Two flat cables, each 9 × 2 mm, stand on edge in a round room in a robot's wrist. They wind and unwind there like a clock spring, over 235° at up to 294°/s. The room's floor is full of screw holes, and this part has to give the cables a smooth base.

Heights are from the floor, positions from the room's axis:
- Room 82 mm in diameter; its cover is at 11.8 mm. Under the cover lies a 1 mm rubber gasket with an 80 mm hole, whose lip reaches 1 mm in over the room's rim, at 10.8 mm.
- Eight 8 mm counterbores on a 50 mm circle, their screw heads 0.3 mm below the floor.
- A fixed journal of 25.8 mm passes through the middle; its 32 mm shoulder begins at 1.1 mm.
- The cables need at least 1 mm of free height.

Dry room, 800 pieces a year.

The cables would catch on the edges of the eight counterbores, so a plain disc covers them all. Acetal lets the jackets slide without grease.

The gasket's lip sets the thickness. 1 mm sheet would fit under the shoulder, but the outermost cable, when it lies against the wall, would have only 10.8 − 1 − 9 = 0.8 mm of free height under the lip, 0.2 mm too little. With 0.5 mm sheet it has 10.8 − 0.5 − 9 = 1.3 mm there, and the cables have 11.8 − 0.5 − 9 = 2.3 mm elsewhere. The disc's play under the shoulder is 1.1 − 0.5 = 0.6 mm, too little for a 2 mm cable to slip in.

The outside is 81.4 mm. That leaves 0.3 mm a side in the room, too narrow for a 2 mm cable to slip into. The 26.4 mm hole clears the journal by the same 0.3 mm. The disc needs no screws, since the shoulder holds it down.

With only a round outline and one hole, it is laser-cut from sheet and needs no tool.

The part in FreeCAD (millimetres):

```python
"""Spool washer."""

import FreeCAD as App
import Part
from FreeCAD import Vector

SLEEVE_SEAT_D = 26
SPOOL_ROOM_D = 82
SPOOL_WASHER_T = 0.5  # leaves the outermost cable 1.3 of free height under the gasket's lip

outline = Part.makeCylinder((SPOOL_ROOM_D - 0.6) / 2, SPOOL_WASHER_T)
window = Part.makeCylinder((SLEEVE_SEAT_D + 0.4) / 2, SPOOL_WASHER_T)

result = outline.cut(window)
Part.show(result)
```
